This is the floor of a spraying drone's flat hub. Origin at the hub's centre, angles from +X, sizes in mm.
- Six arms, at 30° and every 60°. Each has two clamp blocks, at radius 112 and 167, with M3 bolts 18 either side of the arm and a 3 mm dowel on its line.
- 85 N of lift at radius 700 pushes the inner block down with 824 N and the outer up with 909 N.
- Leg brackets at 30°, 150°, 210° and 330°: M3 at radius 145, 18 either side.
- Tank hangers at 50°, 130°, 230° and 310°: M3 at radius 137 and 149.
- Six walls, 2 thick, centred at radius 156.5, at 0° and every 60°. Each has two 16 mm tabs, 36 either side of its middle.
- Circuit board: M3 clinch nuts at radius 62, at 60°, 120°, 240° and 300°.
- Aerials, 6.35 thread, at (145, ±25); grommet for an 8 mm hole at (-62, -126).
- Water must drain. 200 a year.

Every feature is a hole through a flat sheet, so I laser-cut the plate from 2 mm 6061-T6 and need no tooling.

The outline is a hexagon with its corners on the arms, 185 mm from the centre before an 8 mm rounding. That puts the edge 160 mm out at the walls and leaves 2.5 mm of metal outside their slots. Beside the outermost bolt holes 4.9 mm remains.

Bolt holes are 3.4 mm for M3. Dowel holes are 3.1 mm: close enough to align an arm, loose enough for an arm's two dowels to drop in together. The board's clinch nuts take 4.2 mm holes.

The wall slots are 21 mm long for 16 mm tabs. The 2.5 mm left open at each end does not drain the floor: the wall stands on the floor over the slot, and 2 mm of wall over a 2.4 mm slot leaves a slit of only 0.2 mm on the inside, which a film of water bridges. So six 5 mm holes drain it instead, at radius 150, at 0° and every 60°; their edges lie 3 mm inside the walls.

The model, in build123d:

```python
"""Lower plate."""

import math
from build123d import *

ARM_ANGLES = [30, 90, 150, 210, 270, 330]
M3_CLEAR = 3.4
PIN_HOLE = 3.1
CLINCH_HOLE = 4.2
HUB_R = 185
HUB_CORNER = 8
PLATE = 2
WALL_R = 156.5
TAB_X = 36
TAB_SLOT = (21, 2.4)
DRAIN_R = 150  # just inside the walls, which cover their slots
DRAIN_D = 5
CLAMP_RS = (112, 167)
CLAMP_BOLT = 18
BOARD_HOLE_R = 62
AERIAL_AT = (145, 25)
AERIAL_HOLE = 6.5
LEAD_HOLE = 8
PUMP_LEAD_AT = (-62, -126)
SOCKET_SCREW_R = 145
HANGER_ANGLES = [50, 130, 230, 310]
HANGER_SCREW_RS = (137, 149)


def sin(degrees):
    return math.sin(math.radians(degrees))


def cos(degrees):
    return math.cos(math.radians(degrees))


def polar(r, degrees, across=0):
    return r * cos(degrees) - across * sin(degrees), r * sin(degrees) + across * cos(degrees)


DOWN = (Align.CENTER, Align.CENTER, Align.MAX)
CUT = Mode.SUBTRACT


def holes(points, d, depth=None, z=0):
    """Upright holes in the piece being built: through, or so deep below z."""
    with Locations(*[(x, y, z) for x, y in points]):
        Cylinder(d / 2, depth or 1000, align=DOWN if depth else (Align.CENTER,) * 3, mode=CUT)


LEG_ARMS = [0, 2, 3, 5]
WALL_ANGLES = [a + 30 for a in ARM_ANGLES]
CLAMP_HOLES = [(k, r, s) for k in range(6) for r in CLAMP_RS for s in (CLAMP_BOLT, -CLAMP_BOLT)]
SOCKET_HOLES = [polar(SOCKET_SCREW_R, ARM_ANGLES[k], s) for k in LEG_ARMS for s in (CLAMP_BOLT, -CLAMP_BOLT)]
HANGER_HOLES = [polar(r, a) for a in HANGER_ANGLES for r in HANGER_SCREW_RS]
BOARD_HOLES = [polar(BOARD_HOLE_R, a) for a in WALL_ANGLES if a % 180]
AERIALS = [(AERIAL_AT[0], s * AERIAL_AT[1]) for s in (1, -1)]


def hub_outline():
    with BuildSketch(mode=Mode.PRIVATE) as outline:
        RegularPolygon(HUB_R, 6, rotation=ARM_ANGLES[0])
        fillet(outline.vertices(), HUB_CORNER)
        with Locations(*[polar(r, ARM_ANGLES[k], s) for k, r, s in CLAMP_HOLES]):
            Circle(M3_CLEAR / 2, mode=CUT)
    return outline.sketch


with BuildPart() as plate:
    extrude(hub_outline(), PLATE)
    with BuildSketch():
        with PolarLocations(WALL_R, 6), Locations((0, TAB_X), (0, -TAB_X)):
            SlotOverall(*TAB_SLOT, rotation=90)
    extrude(amount=PLATE, mode=CUT)
    holes([polar(r, a) for r in CLAMP_RS for a in ARM_ANGLES], PIN_HOLE)
    holes(SOCKET_HOLES + HANGER_HOLES, M3_CLEAR)
    holes(BOARD_HOLES, CLINCH_HOLE)
    holes(AERIALS, AERIAL_HOLE)
    holes([PUMP_LEAD_AT], LEAD_HOLE)
    holes([polar(DRAIN_R, a) for a in WALL_ANGLES], DRAIN_D)

result = plate.part
```
